Please draw the bottom plate of the robot's tower, top face at z = 278. Datum is the floor under the robot's middle: x right, y rear, z up, mm.

Four uprights stand on it at (±180, −68) and (±180, 180), with M5 threads in their ends; one may press with 175 N when someone leans on the tower. The lower cabin adds 100 N of cargo, spread on foam. M8 spacers support the plate at (±120, −15) and (±140, 170).

Screws of 3.5 mm go through it into covers: from above at (±140, −150) and (±188, 0), from below at (0, −223) and (±120, −223). An angle is held by M4 screws from above at (±60, −187), the back plate at (±90, 221). Three cable bundles, up to 8 thick, rise near y = 219 at x = 0 and ±42. The outer covers leave 408 × 484 with corners of radius 77. Keep it light. Yearly need: 3,000.

The uprights stand outside the spacers, so the plate works in bending. The longest way is from a front upright to its spacer, 80 mm: 175 × 80 = 14,000 N mm. Spread over a strip about 80 wide and 4 thick (213 mm³), that is some 66 MPa, well below the yield of aluminium 6061-T6. Steel would add about 4 kg.

I make it flat, 406 × 482 with corners of radius 76, which leaves 1 mm to the covers all round. It is laser cut.

The angle and the back plate are screwed on from above into tapped M4 holes, because the underside is covered later. Uprights, spacers and covers get plain holes. A rounded slot of 110 × 22 near the rear edge passes all three cable bundles, and still leaves 9 mm of plate behind it.

The model, in build123d:

```python
"""Floor plate."""

from build123d import *

DEPTH = 490
TOWER_W = 414
CORNER_R = 80
WALL = 3
FLOOR_Z = 278
PLATE_T = 4
SHEET_T = 1.5
FRAME_BOSS_Y = -199
UPRIGHT_X = 180
UPRIGHT_YS = (-68, 180)
BACK_Y = 208
SPACERS = [(s * x, y) for x, y in ((120, -15), (140, 170)) for s in (-1, 1)]
RISER_Y, BACK_TAB_X = 221, 90
UP = (0, 0, 1)
DOWN = (0, 0, -1)
RIGHT = (1, 0, 0)
AFT = (0, 1, 0)
BOTH = (-1, 1)


def facing(x, y, z, way=UP, row=None):
    """A plane through a point that looks along way; its x is row, else the robot's x, or y on the side faces."""
    return Plane((x, y, z), x_dir=row or (AFT if way[0] else RIGHT), z_dir=way)


def seat(x, y, z, way=UP):
    return facing(x, y, z, way).location


TRAY_SEATS = [seat(s * x, y, FLOOR_Z - PLATE_T) for x, y in ((140, -150), (188, 0)) for s in BOTH]
SILL_SEATS = [seat(x, -223, FLOOR_Z, DOWN) for x in (-120, 0, 120)]
UPRIGHTS = [(s * UPRIGHT_X, y) for s in BOTH for y in UPRIGHT_YS]
ANGLE_SEATS = [seat(s * 60, FRAME_BOSS_Y + 12, FLOOR_Z + SHEET_T) for s in BOTH]
BACK_TABS = [(s * BACK_TAB_X, BACK_Y + 13) for s in BOTH]


def pad(plane, width, height, depth, radius=0, taper=0):
    with BuildPart() as solid:
        with BuildSketch():
            if 2 * radius >= min(width, height):
                SlotOverall(max(width, height), min(width, height), rotation=90 * (height > width))
            elif radius:
                RectangleRounded(width, height, radius)
            else:
                Rectangle(width, height)
        extrude(amount=depth, taper=taper)
    return plane.location * solid.part


def column(inset, z0, z1, taper=0):
    """The tower's plan, set in by inset at z0 and narrowing toward z1."""
    return pad(facing(0, 0, z0, UP if z1 > z0 else DOWN), TOWER_W - 2 * inset, DEPTH - 2 * inset, abs(z1 - z0), CORNER_R - inset, taper)


def through(seats, d, reach=6):
    """Cuts holes through a sheet that lies on either side of the seats."""
    with Locations(*seats):
        Cylinder(d / 2, 2 * reach, mode=Mode.SUBTRACT)


def on_level(points, z):
    return [seat(x, y, z) for x, y in points]


def riser_hole(z):
    return pad(facing(0, RISER_Y, z - 6), 110, 22, 12, 11)


with BuildPart() as plate:
    add(column(WALL + 1, FLOOR_Z - PLATE_T, FLOOR_Z))
    add(riser_hole(FLOOR_Z), mode=Mode.SUBTRACT)
    through(on_level(SPACERS, FLOOR_Z), 9)
    through(on_level(UPRIGHTS, FLOOR_Z), 5.5)
    through(TRAY_SEATS + SILL_SEATS, 4.2)
    through(ANGLE_SEATS + on_level(BACK_TABS, FLOOR_Z), 4)

result = plate.part
```
